- Closes the top of an actuator's motor housing, carries its controller and sheds the controller's heat. 4,000 a year.
- Datum: x = 0 at the front screw pair, running rearward; z = 0 on the housing's seat.
- Housing: recess 81.5 mm wide; M3 holes at x = 0, 49.1, 98.2 and 147.3, y = ±37.8. A 1.5 mm O-ring lies in a groove 1.1 deep, centred on x = -9.7 to 154.3, y = ±34.3.
- Ahead of x = -8.75 the recess is only 71.5 wide. Ahead of x = -13 it is also 8.8 deep and open through a nose, which leaves its floor at x = -22.7, leans back 13° and rounds over at R18 into the housing's top at z = 5.4; close it.
- Behind x = 158, bridge a gear case as far as x = 190; outside y = ±26 it stands 3.9 above the seat.
- Controller: upper face at z = -5.1, M3 holes at x = 14.5 and 121.5, y = ±26.5. Hot rows at y = -21 and -11, x = 27 to 66, under a 2 mm soft pad used at 1.6.
- Top cover: foam-sealed rim at z = 8, at most 67 wide, from x = 123 to 189, and only 35 wide behind x = 168; the foam is 2 mm thick, used at 1.3. Its bosses for M3 screws at x = 158, y = ±13.4 rest at z = 10.8. Leads pass down beneath it. Its socket's foot, 20 wide, reaches down to z = 4.8 and hooks against a wall at x = 181.
- Outdoors, water jets, IP67.

The lid is seal, heat sink and bracket at once, so I die-cast it in A380 and powder coat it.

- **Seal:** only a band round the underside is milled. It stands 0.4 mm proud of the cast face and lies metal to metal on the seat, which squeezes the 1.5 mm cord by 0.4 mm. The plinth under the top cover's foam is milled too.
- **Heat:** two rails reach down to z = -3.5, which leaves the pad its 1.6 mm above the hot rows. Above them, 14 lengthwise grooves, 2.2 mm deep at 4.55 mm pitch, add surface and leave 3.4 mm of metal.
- **Controller:** four tapered posts, tapped M3, end at z = -5.1.
- **Top cover:** two tapped posts rise to z = 10.8 in a sunken wiring compartment, and a window beside them lets the leads down.
- **Front:** a tongue with rounded lower corners fills the deep part of the recess and follows the 13° nose.

Walls have draft, and the eight screw heads sit in shallow pockets open to the sides.

The part in FreeCAD (millimetres):

```python
"""Lid. The brief's x = 0 and z = 0 lie at X = -121.5 and Z = 194.6 here; Y is the same."""

import math
import FreeCAD as App
import Part
from FreeCAD import Vector

GAP = 0.4
X_NOSE, X_HOUSING, X_COVER, X_BACK, X_DOME = -161.7, 36.6, 69, 96, 131
X_CASE_END = X_COVER - GAP
HALF_WIDTH = 50.5
NOSE_LEAN = 13
NOSE_R = 18
Z_CREASE = 110
STOCK = 0.5
SLOT_HALF = 26
Z_TAIL = 198.5
Z_LID, Z_GROOVE, Z_SEAT, Z_TONGUE, Z_PLINTH = 200.6, 198.4, 194.6, 186, 201.3
LID_HALF = 40.5
TONGUE_HALF = 35.5
X_TONGUE = -134.5
X_LID = -130
GROOVES, GROOVE_PITCH, GROOVE = 14, 4.55, 2.8
LID_SCREWS = [(-121.5 + 49.1 * k, side * 37.8) for k in range(4) for side in (-1, 1)]
Z_LID_SCREW, LID_SPOT, LID_PADS, LID_CHANNEL, Z_CHANNEL = 199.3, 7.2, [(-28, -23), (-28, 23)], 45, 197
X_TOP = 1.5
TOP_LENGTH = 45
TOP_WIDTH = 67
TOP_R = 5
X_HOOD = 67.5
HOOD_WIDTH = 35
Z_HOOD = 214
TOP_SCREWS, Z_TOP_SCREW = [(36.5, -13.4), (36.5, 13.4)], 209.4
TOP_POST = 8.2
Z_POST = Z_TOP_SCREW - 4
SOCKET_FOOT = 8
X_WINDOW = -129
X_WINDOW_END = 29.5
WINDOW_HALF = 32.3
LUG_HALF = 17
LID_BOSS = 3.6
X_LUG = LID_SCREWS[-1][0] - LID_BOSS
Z_BOARD = 189.5
BOARD_X = (-112, 6)
BOARD_SCREWS = [(x, side * 26.5) for x in (BOARD_X[0] + 5, BOARD_X[1] - 6) for side in (-1, 1)]
BRIDGE_X, BRIDGE_ROWS, PAD, PAD_SQUEEZE = (-94, -56), (-21, -11), 2, 0.4


def across(x, y=0, z=0):
    """The plane square to X at x; its own x and y are Y and Z."""
    return App.Placement(Vector(x, y, z), App.Rotation(Vector(1, 1, 1), 120))


def slope(degrees):
    return math.tan(math.radians(degrees))


def rounded(points, radius):
    """An outline with the same radius at every corner."""
    return [(x, y, radius) for x, y in points]


def outline_wire(outline, z, inset=0):
    """The wire of a counter-clockwise outline of (x, y, radius) corners, moved inwards by the inset."""
    corners = []
    for i, (x, y, radius) in enumerate(outline):
        before, after = outline[i - 1], outline[(i + 1) % len(outline)]
        a = Vector(x - before[0], y - before[1], 0).normalize()
        b = Vector(after[0] - x, after[1] - y, 0).normalize()
        inward = Vector(-a.y - b.y, a.x + b.x, 0)
        cosine = a.dot(b)
        spot = Vector(x, y, z) + inward * (inset / (1 + cosine))
        convex = a.cross(b).z > 0
        if radius or not convex:
            radius += -inset if convex else inset
        if radius < 1e-6:
            corners.append((spot, None, spot))
            continue
        half_turn = math.acos(max(-1, min(1, cosine))) / 2
        reach = radius * math.tan(half_turn)
        inward.normalize()
        depth = radius * (1 / math.cos(half_turn) - 1) * (1 if convex else -1)
        corners.append((spot - a * reach, spot + inward * depth, spot + b * reach))
    edges = []
    for i, (start, middle, end) in enumerate(corners):
        edges.append(Part.LineSegment(corners[i - 1][2], start).toShape())
        if middle is not None:
            edges.append(Part.Arc(start, middle, end).toShape())
    return Part.Wire(edges)


def drafted(outline, z, amount, draft=0, nose=0):
    """A flat outline, set at a height and extruded; it narrows by the draft as it goes, and nose rounds its far edges."""
    wire = outline_wire(outline, z)
    if draft:
        far = outline_wire(outline, z + amount, abs(amount) * slope(draft))
        solid = Part.makeLoft([wire, far], True, True)
    else:
        solid = Part.Face(wire).extrude(Vector(0, 0, amount))
    if nose:
        solid = solid.makeFillet(nose, [e for e in solid.Edges if abs(e.CenterOfMass.z - z - amount) < 1e-3])
    return solid


def side_profile(outline, half):
    """An outline of (x, z) corners, extruded to both sides of Y = 0."""
    solid = drafted(outline, 0, 2 * half)
    solid.Placement = App.Placement(Vector(0, half, 0), App.Rotation(Vector(1, 0, 0), 90))
    return solid


def peg(x, y, z, diameter, amount, draft=0):
    """A round boss, pin or hole, up or down from a point."""
    way = Vector(0, 0, math.copysign(1, amount))
    if draft:
        return Part.makeCone(diameter / 2, diameter / 2 - abs(amount) * slope(draft), abs(amount), Vector(x, y, z), way)
    return Part.makeCylinder(diameter / 2, abs(amount), Vector(x, y, z), way)


def tapped(x, y, z, size, thread, drilled):
    """A blind tapped hole: the thread at its major diameter, then the tap drill and its point."""
    way, core = math.copysign(1, thread), TAP_DRILL[size] / 2
    point = Part.makeCone(core, 0, core / slope(59), Vector(x, y, z + way * drilled), Vector(0, 0, way))
    return peg(x, y, z, size, thread).fuse([peg(x, y, z, 2 * core, way * drilled), point]).removeSplitter()


def box_outline(u0, u1, v0, v1, radius=0):
    u0, u1 = sorted((u0, u1))
    v0, v1 = sorted((v0, v1))
    return rounded([(u0, v0), (u1, v0), (u1, v1), (u0, v1)], radius)


def mirrored(half):
    """A symmetric outline from the corners of its +Y half, counter-clockwise."""
    return half + [(x, -y, radius) for x, y, radius in reversed(half)]


TAP_DRILL = {3: 2.5, 4: 3.3, 5: 4.2, 6: 5}


def top_outline(inset=0):
    """The top cover with its hood, from above."""
    x_end = X_TOP + TOP_LENGTH - inset
    top_half, hood_half = TOP_WIDTH / 2 - inset, HOOD_WIDTH / 2 - inset
    radius = max(TOP_R - inset, 1.5)
    return mirrored([(X_HOOD - inset, hood_half, 1.5), (x_end, hood_half, 1),
                     (x_end, top_half, radius), (X_TOP + inset, top_half, radius)])


def nose_x(z):
    return X_NOSE + (z - Z_CREASE) * slope(NOSE_LEAN)


def lid_outline():
    """The lid and its tongue from above."""
    # the inner corners start all but sharp and open with the draft
    return mirrored([(X_CASE_END, LID_HALF, 0), (X_LID, LID_HALF, 3),
                     (X_LID, TONGUE_HALF, 0.002), (X_NOSE, TONGUE_HALF, 0)])


def lid_skin(stock=0):
    under = Z_SEAT + GAP
    part = drafted(lid_outline(), Z_TONGUE, Z_LID + 1 - Z_TONGUE, 0.6)
    part = part.cut(under_tongue())
    side = [(X_BACK, Z_TONGUE - 1, 0), (X_BACK, Z_LID, 0),
            (nose_x(Z_LID), Z_LID, NOSE_R), (nose_x(Z_TONGUE - 1), Z_TONGUE - 1, 0)]
    part = part.common(side_profile(side, HALF_WIDTH))
    # cooling grooves
    height = 2 * (Z_LID - Z_GROOVE)
    profile = rounded([(GROOVE / 2 - 0.3, 0), (GROOVE / 2 + 0.3, height),
                       (-GROOVE / 2 - 0.3, height), (-GROOVE / 2 + 0.3, 0)], 0.8)
    grooves = []
    for k in range(GROOVES):
        groove = drafted(profile, 0, X_TOP + TOP_R - X_NOSE)
        groove.Placement = across(X_NOSE, (k - (GROOVES - 1) / 2) * GROOVE_PITCH, Z_GROOVE)
        grooves.append(groove)
    part = part.cut(grooves)
    part = part.fuse([peg(x, y, under + 1, 10, Z_LID - under - 1, 3) for x, y in LID_PADS]).removeSplitter()
    # cable channel, and the plinth under the top cover
    part = part.cut(drafted(box_outline(X_HOUSING, X_BACK, -LID_CHANNEL / 2, LID_CHANNEL / 2), Z_LID, Z_CHANNEL - Z_LID, 5))
    part = part.fuse(drafted(top_outline(-0.3), under + 1, Z_PLINTH + stock - under - 1, 2.5)).removeSplitter()
    return part.cut(lid_underside()).removeSplitter()


def under_tongue():
    """What rounds the tongue's lower corners."""
    length = X_LID - X_NOSE + 38
    block = Part.makeBox(length, 4 * HALF_WIDTH, 12.2, Vector(X_NOSE - 40, -2 * HALF_WIDTH, Z_TONGUE - 10))
    core = drafted(box_outline(-TONGUE_HALF - 0.1, TONGUE_HALF + 0.1, Z_TONGUE, Z_HOOD, 2.9), 0, length)
    core.Placement = across(X_NOSE - 40)
    return block.cut(core)


def lid_underside():
    """All that lies under the lid: behind the tongue, and higher beside the tail."""
    under, low = Z_SEAT + GAP, Z_TONGUE - 10
    profile = rounded([(X_TONGUE - (under - low) * slope(3), low), (X_DOME, low), (X_DOME, under), (X_TONGUE, under)], 0)
    sides = [drafted(box_outline(X_HOUSING - 0.2, X_DOME, side * (SLOT_HALF - 0.8), side * 2 * HALF_WIDTH),
                     under, Z_TAIL + 0.3 - under, 3) for side in (-1, 1)]
    return side_profile(profile, 2 * HALF_WIDTH).fuse(sides).removeSplitter()


def lid_casting():
    under = Z_SEAT + GAP
    part = lid_skin(STOCK)
    # the wiring compartment, its window and the top cover's posts
    part = part.cut(drafted(compartment(), Z_PLINTH + STOCK, Z_GROOVE - Z_PLINTH - STOCK, 5, 0.8))
    part = part.cut(drafted(box_outline(X_TOP + 8, X_WINDOW_END, -LUG_HALF, LUG_HALF, 4), Z_GROOVE, under - Z_GROOVE, 5))
    part = part.fuse([peg(x, y, Z_GROOVE, TOP_POST, Z_POST - Z_GROOVE, 3) for x, y in TOP_SCREWS]).removeSplitter()
    part = part.fuse(lid_land(under, -GAP - STOCK, 8)).removeSplitter()
    # posts and cooling rails for the controller
    posts = [peg(x, y, under, 7, Z_BOARD - under, 3) for x, y in BOARD_SCREWS]
    rails = [drafted(box_outline(*BRIDGE_X, y - 3, y + 3, 2), under, Z_BOARD + PAD - PAD_SQUEEZE - under, 5) for y in BRIDGE_ROWS]
    part = part.fuse(posts + rails).removeSplitter()
    spots = []
    for x, y in LID_SCREWS:
        side = math.copysign(1, y)
        spot = box_outline(x - LID_SPOT / 2, x + LID_SPOT / 2, y - side * LID_SPOT / 2, y + side * 10, LID_SPOT / 2 - 0.1)
        spots.append(drafted(spot, Z_LID, Z_LID_SCREW - Z_LID, 8))
    return part.cut(spots)


def lid_land(z, amount, draft=0):
    """The milled band that lies on the housing and squeezes the O-ring."""
    half = [(X_HOUSING - 0.6, LID_HALF - 0.2), (X_LID + 4, LID_HALF - 0.2), (X_TONGUE + 0.9, TONGUE_HALF - 4.5)]
    window = box_outline(X_WINDOW, X_WINDOW_END + 0.5, -WINDOW_HALF, WINDOW_HALF, 2)
    return drafted(mirrored(rounded(half, 1)), z, amount, draft).cut(drafted(window, z, amount, -draft))


def compartment():
    x_top, x_mid, x_hood = X_HOUSING - 3, X_TOP + TOP_LENGTH - 3, X_HOOD - SOCKET_FOOT
    top_half, mid_half, hood_half = TOP_WIDTH / 2 - 3, SLOT_HALF - 3.5, HOOD_WIDTH / 2 - 3
    return mirrored(rounded([(x_hood, hood_half), (x_mid, hood_half), (x_mid, mid_half),
                             (x_top, mid_half), (x_top, top_half), (X_TOP + 3, top_half)], 2))


part = lid_casting()
skim = drafted(top_outline(-1), Z_PLINTH, 1).cut([peg(x, y, Z_GROOVE, TOP_POST + 1, 10) for x, y in TOP_SCREWS])
part = part.cut(skim)
part = part.cut(lid_land(Z_SEAT, -1))
part = part.cut([*(peg(x, y, Z_SEAT, 3.4, Z_LID - Z_SEAT) for x, y in LID_SCREWS),
                 *(tapped(x, y, Z_POST, 3, -6.8, 7.8) for x, y in TOP_SCREWS),
                 *(tapped(x, y, Z_BOARD, 3, 5.3, 6.3) for x, y in BOARD_SCREWS)])

result = part.removeSplitter()
Part.show(result)
```
